This is the end of a stylus that touches an instrument's glass screen, so it must not scratch and must not come off in use. It sits on the end face of a metal nose 7.2 mm in diameter. From that face a hole 3.5 mm wide runs 2.5 mm deep, then opens to a 5 mm bore that is free for at least another 5 mm. The stylus itself is 8.5 mm thick and parks in a recess with 7.8 mm free beyond the nose. A worn piece should be replaceable without spoiling the nose. We need 3,000 a year, for use between -20 and +50 °C.

Glass and a piece that has to squeeze through a narrow hole both ask for rubber; silicone stays soft at -20 °C. It is compression moulded in one piece, and the barb is small enough to strip out of the mould.

The dome is 7.4 mm wide, so it covers the rim of the metal nose, and 4 mm long, which leaves 3.8 mm free in the recess. Its edge is rounded by 3.2 mm, down to a contact about 1 mm across.

Behind it a 3.5 mm shank fills the hole. A barb 4.7 mm wide snaps out into the 5 mm bore and holds 0.6 mm a side behind the neck. A taper in front of the barb leads it in, and a firm pull brings the tip out again.

The model, in CadQuery:

```python
"""Stylus tip. A barb holds it behind the neck of the nose"""

import cadquery as cq

STUD = 3.5
BARB = 0.6
NOSE_D = 7.2
TIP_L = 4
NOSE_NECK = 2.5


def stud(length):
    """A barbed stud that snaps through a wall."""
    return (
        cq.Workplane("XZ")
        .polyline([
            (0, 0),
            (STUD / 2, 0),
            (STUD / 2, length),
            (STUD / 2 + BARB, length),
            (STUD / 2 + BARB, length + 0.5),
            (1, length + 2.5),
            (0, length + 2.5),
        ])
        .close()
        .revolve(360, (0, 0), (0, 1))
    )


tip = (
    cq.Workplane("XY")
    .circle((NOSE_D + 0.2) / 2)
    .extrude(-TIP_L)
    .faces("<Z")
    .edges()
    .fillet(3.2)
    .union(stud(NOSE_NECK + 0.2))
)

result = tip
```
